The fixed base of an air-driven slide: it holds two cylinders and the guide rail. 1,200 a year, dry indoor use; other strokes will follow.

Datum: middle of the mounting face's rear edge; x forward, y up, z across.
- Two 25 mm pistons at y 16, z ±20. Their 26 mm end flanges seat 4 mm from the rear and at x 79. DIN 472 circlips, 26 x 1.2, bear 1.8 mm from the rear and 10 mm from the front, at x 90.
- Rail, 30 wide, at y 34.5, x 2.5 to 98.5: M4 at x 29, 47, 73, 91; 4 mm dowels at x 38, 82. Two 15 mm screw heads project 2 mm from its front, at y 40.25, z ±8.
- A table slides above y 32.
- Machine: M8 at x 17 and 61, or M6 from above, through 11 mm holes in rail and table; 7 mm sleeves at x 25 and 80, z 39.
- +z side: M5 ports at x 10 and 69.5, each feeding both cylinders; a 17.8 mm bracket foot at x 86.5, z 43.5, two M5 at y 7.25 and 24.75, stop load 1.6 kN forward at y 45.5, z 61.
- −z side: two 4 mm round switches.

7 bar, proof 10.5.

Other strokes can share the cross-section, so I extrude the outline in 6063-T6. The die gives the rail's rib, the switch grooves and a shallow strip that leaves two mounting lands. The bores are machined from solid and honed, and hard anodising gives them a wearing surface.

The body is 100 long, 90 wide and, beside the rib, 31.5 high, which leaves 0.5 mm under the table and 3.0 mm of metal above each bore. Seats of 26 mm let the seals pass the circlip grooves unsqueezed; 30° cones then lead them into the bore. The front port opens into a 27 mm groove with 14° ramps, so its edges cannot cut a piston seal. The wall there is 2.0 mm: 1.05 MPa × 13.5 / 2.0 gives 7 MPa at proof.

One 4.2 mm drilling under each port crosses both bores, and its far mouth is reamed for a pressed ball. The bracket gets a slot 18 wide and 1.5 deep, whose flanks take the twist that its two screws cannot.

The part in CadQuery (millimetres):

```python
"""Body. Origin: the middle of the mounting face's rear edge."""

import math
import cadquery as cq

PITCH = {4: 0.7, 5: 0.8, 6: 1.0, 8: 1.25, 20: 1.5}  # ISO metric threads; M20 is fine
BREAK = 0.3  # broken edges and mouths
REAM_RUN = 0.6  # a drill runs this far past its reamer
BODY_L, BODY_W, BODY_H = 100, 90, 31.5
STRIP_W, STRIP_DEPTH = 26, 0.5  # relief between the two mounting lands
MOUNT_XS, MOUNT_THREAD, MOUNT_DEPTH, MOUNT_MOUTH = (17, 61), 8, 12, 8.8  # M8 from below
ACCESS_D, ACCESS_FLOOR = 11, 24  # the same holes take M6 screws from above
SLEEVE_XS, SLEEVE_Z, SLEEVE_D, SLEEVE_DEPTH, SLEEVE_MOUTH = (25, 80), 39, 7, 5, 7.3  # H7 seats for 7 mm centring sleeves
PORT_XS, PORT_THREAD, PORT_DEPTH, PORT_MOUTH = (10, 69.5), 5, 7, 6.2  # M5 air ports: rear extends, front retracts
PASSAGE_D = 4.2  # cross drilling under each port, through both bores
PLUG_HOLE = 4.93
PLUG_DEPTH = 8
BORE, BORE_Y, BORE_PITCH = 25, 16, 40
SEAT_D, REAR_SEAT, FRONT_SEAT = 26, 4, 21  # from each end; wider than the bore, so that seals pass the circlip grooves unsqueezed
LEAD_ANGLE = 30  # cone from seat to bore: leads the seals in and stops the caps
LEAD_L = (SEAT_D - BORE) / 2 / math.tan(math.radians(LEAD_ANGLE))
PORT_RELIEF_D, PORT_RELIEF_ANGLE = 27, 14  # the front port opens into a ramped groove, so that the piston seal passes its edges untouched
PORT_RELIEF_L = (PORT_RELIEF_D - BORE) / 2 / math.tan(math.radians(PORT_RELIEF_ANGLE))
CLIP_GROOVE_D = 27.2
CLIP_GROOVE_W = 1.3
REAR_CLIP, FRONT_CLIP = 1.8, 10  # from each end to the flank on which the circlip bears
SWITCH_D, SWITCH_SLIT, SWITCH_SINK, SWITCH_PITCH = 4.2, 3, 3, 14  # C-slots for 4 mm round switches
RIB_W = 29  # carries the centre rail
RAIL_X = 2.5
RAIL_Y = 34.5
RAIL_H = 11.5
CENTRE_RAIL_W = 30
CENTRE_SCREW_XS, CENTRE_DOWEL_XS = (29, 47, 73, 91), (38, 82)  # from the body's rear; the table's access holes pass over each screw
RAIL_THREAD = 4
RAIL_SCREW_L = 16
CENTRE_SINK = 4.4
ROLLER_Y = RAIL_Y + RAIL_H / 2
END_SCREW_IN = 7
END_ROOM_D = 16  # clears the 15 mm screw heads at the rail's front
CENTRE_END_Z = CENTRE_RAIL_W / 2 - END_SCREW_IN
DOWEL_TIGHT = 3.97
DOWEL_DEPTH = 6
TABLE_X = 0.5
END_ROOM = RAIL_X - TABLE_X + 0.5  # depth of the rooms for the end screws' heads
SIDE_THREAD = 5
SIDE_SCREW_PITCH = 17.5
SIDE_SCREW_L = 30
BRACKET_GRIP = 22.5
BRACKET_X = 86.5
SLOT_W, SLOT_DEPTH = 18, 1.5
BRACKET_Z = BODY_W / 2 - SLOT_DEPTH
SIDES = (1, -1)
BORE_ZS = [side * BORE_PITCH / 2 for side in SIDES]


def tapped_depth(size, engaged):
    """A thread runs two pitches past its screw's tip."""
    return engaged + 2 * PITCH[size]


CENTRE_TAPPED = tapped_depth(RAIL_THREAD, RAIL_SCREW_L - RAIL_H + CENTRE_SINK)
BRACKET_TAPPED = tapped_depth(SIDE_THREAD, SIDE_SCREW_L - BRACKET_GRIP)


def pilot_depth(size, depth):
    """A tap drill runs two pitches past its thread."""
    return depth + 2 * PITCH[size]


def tap_drill(size):
    return round(size - PITCH[size] + 0.01, 1)


def ream_drill(d):
    return round(d - 0.2, 1)


def drilling(d, depth):
    return cq.Workplane("XY").circle(d / 2).extrude(-depth)


def plain_hole(d, depth, mouth=None):
    """A hole with a 45 degree lead-in."""
    lead = (mouth - d) / 2 if mouth else BREAK
    return (
        cq.Workplane("XZ")
        .polyline([(0, 0), (d / 2 + lead, 0), (d / 2, -lead), (d / 2, -depth), (0, -depth)])
        .close()
        .revolve(360, (0, 0), (0, 1))
    )


def reamed_hole(d, depth, mouth=None):
    return plain_hole(d, depth, mouth).union(drilling(ream_drill(d), depth + REAM_RUN))


def tapped_hole(size, depth, mouth=None):
    return plain_hole(size, depth, mouth).union(drilling(tap_drill(size), pilot_depth(size, depth)))


def holes(plane, origin, points, hole):
    """The same hole at each point of a face; the plane's normal looks out of the face."""
    return (
        cq.Workplane(plane, origin=origin)
        .pushPoints(points)
        .eachpoint(lambda place: hole.val().moved(place), True)
    )


def body_blank():
    """The body's extruded outline."""
    switches = [(BORE_Y + side * SWITCH_PITCH / 2, SWITCH_SINK - BODY_W / 2) for side in SIDES]
    slits = [(y, z - SWITCH_SINK / 2) for y, z in switches]
    return (
        cq.Workplane("XY")
        .box(BODY_L, BODY_H, BODY_W, centered=(False, False, True))
        .edges("|X")
        .chamfer(BREAK)
        .union(cq.Workplane("XY").box(BODY_L, RAIL_Y, RIB_W, centered=(False, False, True)))
        .cut(cq.Workplane("XY").box(BODY_L, STRIP_DEPTH, STRIP_W, centered=(False, False, True)))
        .cut(cq.Workplane("YZ").pushPoints(switches).circle(SWITCH_D / 2).extrude(BODY_L))
        .cut(cq.Workplane("YZ").pushPoints(slits).rect(SWITCH_SLIT, SWITCH_SINK).extrude(BODY_L))
    )


top = BODY_W / 2
body = body_blank()

# Cylinders, with the seats and circlip grooves of their caps and the front port's relief
bore_profile = [
    (0, 0),
    (0, SEAT_D / 2 + BREAK),
    (BREAK, SEAT_D / 2),
    (REAR_CLIP, SEAT_D / 2),
    (REAR_CLIP, CLIP_GROOVE_D / 2),
    (REAR_CLIP + CLIP_GROOVE_W, CLIP_GROOVE_D / 2),
    (REAR_CLIP + CLIP_GROOVE_W, SEAT_D / 2),
    (REAR_SEAT, SEAT_D / 2),
    (REAR_SEAT + LEAD_L, BORE / 2),
    (PORT_XS[1] - PORT_RELIEF_L, BORE / 2),
    (PORT_XS[1], PORT_RELIEF_D / 2),
    (PORT_XS[1] + PORT_RELIEF_L, BORE / 2),
    (BODY_L - FRONT_SEAT - LEAD_L, BORE / 2),
    (BODY_L - FRONT_SEAT, SEAT_D / 2),
    (BODY_L - FRONT_CLIP - CLIP_GROOVE_W, SEAT_D / 2),
    (BODY_L - FRONT_CLIP - CLIP_GROOVE_W, CLIP_GROOVE_D / 2),
    (BODY_L - FRONT_CLIP, CLIP_GROOVE_D / 2),
    (BODY_L - FRONT_CLIP, SEAT_D / 2),
    (BODY_L - BREAK, SEAT_D / 2),
    (BODY_L, SEAT_D / 2 + BREAK),
    (BODY_L, 0),
]
for z in BORE_ZS:
    body = body.cut(
        cq.Workplane("XY", origin=(0, BORE_Y, z))
        .polyline(bore_profile)
        .close()
        .revolve(360, (0, 0), (1, 0))
    )

# Ports, cross drillings and plug seats
port = plain_hole(PORT_THREAD, PORT_DEPTH, PORT_MOUTH).union(drilling(PASSAGE_D, BODY_W))
body = body.cut(holes("XY", (0, BORE_Y, top), [(x, 0) for x in PORT_XS], port))
body = body.cut(holes("YX", (0, BORE_Y, -top), [(0, x) for x in PORT_XS], reamed_hole(PLUG_HOLE, PLUG_DEPTH)))

# Mounting face
mount = plain_hole(MOUNT_THREAD, MOUNT_DEPTH, MOUNT_MOUTH).union(drilling(tap_drill(MOUNT_THREAD), RAIL_Y))
sleeve = reamed_hole(SLEEVE_D, SLEEVE_DEPTH, SLEEVE_MOUTH)
body = body.cut(holes("XZ", (0, STRIP_DEPTH, 0), [(x, 0) for x in MOUNT_XS], mount))
body = body.cut(holes("XZ", (0, 0, 0), [(x, SLEEVE_Z) for x in SLEEVE_XS], sleeve))

# Rail seat
for xs, hole in (
    (MOUNT_XS, plain_hole(ACCESS_D, RAIL_Y - ACCESS_FLOOR)),
    (CENTRE_SCREW_XS, tapped_hole(RAIL_THREAD, CENTRE_TAPPED)),
    (CENTRE_DOWEL_XS, reamed_hole(DOWEL_TIGHT, DOWEL_DEPTH)),
):
    body = body.cut(holes("ZX", (0, RAIL_Y, 0), [(0, x) for x in xs], hole))
end_rooms = [(ROLLER_Y, side * CENTRE_END_Z) for side in SIDES]
body = body.cut(holes("YZ", (BODY_L, 0, 0), end_rooms, drilling(END_ROOM_D, END_ROOM)))

# Bracket seat
body = body.cut(
    cq.Workplane("XY", origin=(BRACKET_X, BODY_H / 2, top)).rect(SLOT_W, BODY_H).extrude(-SLOT_DEPTH)
)
bracket_screws = [(BRACKET_X, BORE_Y + side * SIDE_SCREW_PITCH / 2) for side in SIDES]
body = body.cut(holes("XY", (0, 0, BRACKET_Z), bracket_screws, tapped_hole(SIDE_THREAD, BRACKET_TAPPED)))

result = body
```
